Until a servo motor is wired up, the M23 x 1 barrels of its two connectors need covers against dirt and knocks. Each barrel has 20 mm of thread in front of a flat collar, is open at the end, and stands 35 mm from its neighbour. The cover must go on with a push, stay on in transport, and come off by hand without a tool. The motor maker needs 6,000 a year.

Pushing on and pulling off asks for a soft plastic that gives over the thread, so the cap is moulded in LDPE. Its bore tapers from 23.65 mm at the mouth to 23.15 mm at the floor: it starts easily on the 23 mm thread and draws out of the mould.

Grip comes from six ribs along the bore. They clear the thread at the mouth and would stand 0.3 mm into it at the floor, so the hold grows over the stroke. Ribs give way more easily than a full ring of interference. The cap is 22.5 mm long and covers the whole thread. The closed end is 1.6 mm thick and has a 28.6 mm rim for the fingers; the mould parts under it. Two caps side by side are still 6.4 mm apart.

The model, in CadQuery:

```python
"""Protective cap. Open at z = 0."""

from math import hypot
import cadquery as cq

THREAD_D = 23
CAP_D, CAP_LEN, CAP_RIM_D, CAP_RIM_T, CAP_WALL = 26.4, 22.5, 28.6, 2, 1.6


def chamfered(profile):
    """The profile's points with its chamfers worked in. At an end, a negative chamfer opens a bore's mouth."""
    points = []
    for k, (d, z, *rest) in enumerate(profile):
        if not rest:
            points.append((d, z))
            continue
        for j in (k - 1, k + 1):
            if 0 <= j < len(profile):
                dd, dz = profile[j][0] - d, profile[j][1] - z
                share = abs(rest[0]) / hypot(dd / 2, dz)
                points.append((d + dd * share, z + dz * share))
            else:
                points.append((d - 2 * rest[0], z))
    return points


def half_section(profile):
    """The area between a turned profile and the axis."""
    points = chamfered(profile)
    points += [(0, points[-1][1]), (0, points[0][1])]
    return cq.Workplane("XZ").polyline([(d / 2, z) for d, z in points]).close()


floor = CAP_LEN - CAP_WALL
cap = half_section(
    [(CAP_D - 0.4, 0, 0.3), (CAP_D, CAP_LEN - CAP_RIM_T), (CAP_RIM_D, CAP_LEN - CAP_RIM_T), (CAP_RIM_D - 0.1, CAP_LEN, 0.6)]
).revolve(360, (0, 0, 0), (0, 1, 0))
bore = half_section([(THREAD_D + 0.65, 0, -0.4), (THREAD_D + 0.15, floor)]).revolve(360, (0, 0, 0), (0, 1, 0))

# ribs bite into the barrel's thread
rib = cq.Solid.makeCone(0.45, 0.85, floor - 1)
ribs = (
    cq.Workplane("XY", origin=(0, 0, 1))
    .polarArray(THREAD_D / 2 + 0.55, 0, 360, 6)
    .eachpoint(lambda loc: rib.moved(loc), True)
)

result = cap.cut(bore).union(ribs)
```
